Between fights the battery of a small combat robot is changed from above, through one cover. Design that cover.

- It lies on two level ledges: the top of the face, from 50 to 36 mm ahead of the robot's centre, and the top of the back panel, from 38 to 52 mm behind it.
- Side walls with inner faces 70 mm either side of the centre line rise some 60 mm above it, and take most landings. At the robot's centre, from 21 mm above the cover, the head of an axle screw stands 1.5 mm in from each inner face.
- M3 threaded inserts stand in the ledges at 52 mm either side, 44.5 mm ahead and behind. Washers of 9 mm go under the screw heads.
- It keeps splinters away from live wiring, so it shouldn't conduct.
- The robot is within grams of its limit.
- Two a year.

The walls take the landings, so the cover needs only to stop splinters and keep its shape across a 74 mm gap between the ledges. Phenolic laminate, 1.5 mm thick, insulates and weighs about 139.6 × 101 × 1.5 mm × 1.4 g/cm³ = 30 g. Aluminium of the same thickness would be 57 g and would conduct.

It is routed flat, with no rim or fold. The width leaves 0.2 mm to each wall, enough to slide it and too little for most splinters. It doesn't lift straight out, as it is 1.3 mm too wide on each side to pass the axle screws' heads: it is raised about 5 mm, then slid out forwards between the walls. It runs from 50 mm ahead to 51 mm behind, so it covers both ledges without standing out at the back.

Four 3.4 mm holes take the M3 screws. There are also two open 4.5 mm holes on the centre line, one over each ledge. Corners have a 1.5 mm radius.

The part in CadQuery (millimetres):

```python
"""Lid."""

import cadquery as cq

CLEAR_M3 = 3.4
PRINT_GAP = 0.2
BAY = 70  # half the width between the side walls
SHEET_CORNER = 1.5
LID_T = 1.5
LID_FRONT, LID_REAR = -50, 51
LID_SCREW_X, LID_SCREW_Y, LID_SPARE_D = 52, 44.5, 4.5
LID_SCREWS = [(x, y) for y in (-LID_SCREW_Y, LID_SCREW_Y) for x in (-LID_SCREW_X, LID_SCREW_X)]
LID_SPARE_HOLES = [(0, y) for y in (-LID_SCREW_Y, LID_SCREW_Y)]

lid = (
    cq.Workplane("XY")
    .center(0, (LID_FRONT + LID_REAR) / 2)
    .rect(2 * (BAY - PRINT_GAP), LID_REAR - LID_FRONT)
    .extrude(LID_T)
    .edges("|Z")
    .fillet(SHEET_CORNER)
)
screw_holes = cq.Workplane("XY").pushPoints(LID_SCREWS).circle(CLEAR_M3 / 2).extrude(LID_T)
spare_holes = cq.Workplane("XY").pushPoints(LID_SPARE_HOLES).circle(LID_SPARE_D / 2).extrude(LID_T)

result = lid.cut(screw_holes).cut(spare_holes)
```
